Two lamps, 50 W together, need a light-tight, cooled enclosure beside sensitive optics. Datum: mirror shaft axis, z from the bench top.

- Stands on 4 mm ceramic spacers; M3 screws from below, and for the lid above at z 55, at x -54.7 and 48.3, y -75 and 19
- Bulbs hang from the lid: 30 mm wide at (-29.8, -49.6), down to z 10; 9 mm wide at (26, -52), down to z 22
- A 5 mm shaft enters from below; its mirror post starts at z 8
- The post's 2 mm stop pin, radius 10, z 12, must stop at headings -116.2° and -66.2° from x
- A 15.9 mm light duct enters at x 0, z 31, to y -73, without contact
- A bench screw with a 9.5 mm head at (33.3, -3) is reached from above
- Fan at y 41.5 draws air out; no direct light may follow
- Room: x -61 to 54, y from -81
- 3,000 a year

Heat and shape both favour die-cast aluminium: box, fins and stops come out of one tool. Black paint absorbs stray light and helps the walls radiate.

The box is open at the top, 51 mm high, with a 3 mm floor. One degree of draft takes its walls from about 4.2 mm at the floor to 2.5 mm at the rim. Corner bosses are tapped from both ends.

Nine fins reach 15.8 mm toward the fan. They add 9 x 2 x 15.8 x 51 = 14,500 mm² to a rear wall of 5,500. Air enters through four 4 x 32 mm floor slots and leaves through four slots between the middle fins. A 57 mm wide baffle stands inside, in front of these outlets, and overlaps them at both sides.

Two small bosses on the floor catch the stop pin. The duct's hole is 17 mm, which leaves 0.55 mm all round, and an 11 mm floor hole passes the bench screw's head.

The part in CadQuery (millimetres):

```python
"""Lamp house, in the instrument's coordinates: the mirror shaft's axis stands at x 146.74, y 167, and the bench top lies at z 49."""

from math import asin, cos, degrees, radians, sin

import cadquery as cq

BEAM_Z = 80
BENCH_Z = 49
BENCH_T = 3
BENCH_TOP = 104  # rim of the bench's walls and of this box; the brief's bench top is BENCH_Z
FOCAL, OFF_AXIS, MIRROR_GAP = 125, 15, 40
SLIT_REACH = FOCAL * cos(radians(OFF_AXIS)) - MIRROR_GAP
EXIT_X = 66
AXIS_X = EXIT_X + SLIT_REACH
LAMP_FOCUS = (AXIS_X, 160)
LAMP_ANGLES = (-125, -60)
SELECTOR_R, SELECTOR_OFF = 80, 7  # the mirror's radius of curvature, and how far it stands before the shaft
SELECTOR_AT, SELECTOR_RANGE = (AXIS_X, LAMP_FOCUS[1] + SELECTOR_OFF), (-40, 10)
STOP_R = 10
HEAT_GAP = 4
LAMP_HOUSE, LAMP_FLOOR = [(195, 92), (195, 186), (92, 186), (92, 92)], BENCH_Z + HEAT_GAP + BENCH_T
FINS_X, FIN_END, BAFFLE = [103.5 + 10 * k for k in range(9)], 204, (115, 172, 175.5, 178.7)
DUCT_HOLE = 16
DUCT_Y = 78
POSTS = [(-188, -45), (84, -128), (180, 164)]


def polar(centre, r, angle):
    return centre[0] + r * cos(radians(angle)), centre[1] + r * sin(radians(angle))


def aim(lamp_angle):
    """Heading of the selector that sends a lamp's light down the entrance axis."""
    return degrees(asin(SELECTOR_R / (SELECTOR_R + SELECTOR_OFF) * sin(radians(lamp_angle + 90) / 2))) - 90


SELECTOR_STOPS = [
    polar(SELECTOR_AT, STOP_R, aim(LAMP_ANGLES[1]) + end + side * degrees(asin(3 / STOP_R)))
    for end, side in zip(SELECTOR_RANGE, (-1, 1))
]


def prism(x0, x1, y0, y1, r, z0, z1, draft=0):
    """A rectangle with corners of radius r, extruded from z0 to z1; it narrows toward z1."""
    sketch = cq.Sketch().rect(x1 - x0, y1 - y0)
    if r:
        sketch = sketch.vertices().fillet(r)
    plane = cq.Plane(((x0 + x1) / 2, (y0 + y1) / 2, z0), (1, 0, 0), (0, 0, z1 - z0))
    return cq.Workplane(plane).placeSketch(sketch).extrude(abs(z1 - z0), taper=draft)


def pins(points, d, z0, z1, draft=0):
    """Round bosses or holes, d across at z0; they narrow toward z1."""
    return cq.Workplane("XY", origin=(0, 0, z0)).pushPoints(points).circle(d / 2).extrude(z1 - z0, taper=draft)


def walls(room, base, floor):
    """A room of a casting, open at the top: its block and its hollow."""
    (right, front), (left, rear) = room[0], room[2]
    block = prism(left - 2.2, right + 2.2, front - 2.2, rear + 2.2, 3, base, BENCH_TOP, 1)
    hollow = prism(left + 1.2, right - 1.2, front + 1.2, rear - 1.2, 3, BENCH_TOP, floor, 1)
    return block, hollow.faces("<Z").edges().fillet(1)


def lamp_house_casting():
    """Air enters by the floor, passes round the baffle, which keeps the light in, and leaves between the fins in front of the fan."""
    base, (left, rear), front = LAMP_FLOOR - BENCH_T, LAMP_HOUSE[2], LAMP_HOUSE[0][1]
    part, hollow = walls(LAMP_HOUSE, base, LAMP_FLOOR)
    for x in FINS_X:
        part = part.union(prism(x - 1.7, x + 1.7, rear - 1.5, FIN_END, 1.2, base, BENCH_TOP, 1))
    part = part.union(prism(left - 4, left, front + 10, rear - 10, 1, base, LAMP_FLOOR))  # land for the gate
    part = part.cut(hollow)
    for x in FINS_X[2:6]:
        part = part.cut(prism(x + 5 - 3.75, x + 5 + 3.75, rear - 4.5, rear + 4.5, 0, BENCH_TOP, BENCH_TOP - 35, 3))
    part = (
        part.union(pins(LAMP_HOUSE, 7.6, base, BENCH_TOP, 0.6))
        .union(prism(*BAFFLE, 1.2, LAMP_FLOOR, BENCH_TOP, 1))
        .union(pins(SELECTOR_STOPS, 4.35, LAMP_FLOOR, LAMP_FLOOR + 7, 2))
    )
    for x in range(163, 190, 8):
        part = part.cut(prism(x - 2, x + 2, 115 - 16, 115 + 16, 1.5, base, LAMP_FLOOR))
    return part.cut(pins([SELECTOR_AT], 7, base, LAMP_FLOOR)).cut(pins([POSTS[2]], 11, base, LAMP_FLOOR))


part = lamp_house_casting()
for z, deep, tip in ((BENCH_TOP, -8, -2), (LAMP_FLOOR - BENCH_T, 10, 2)):
    part = part.cut(pins(LAMP_HOUSE, 3, z, z + deep)).cut(pins(LAMP_HOUSE, 2.5, z + deep, z + deep + tip))

duct = cq.Workplane("XZ", origin=(AXIS_X, DUCT_Y + 10, BEAM_Z)).circle((DUCT_HOLE + 1) / 2).extrude(-8)

result = part.cut(duct)
```
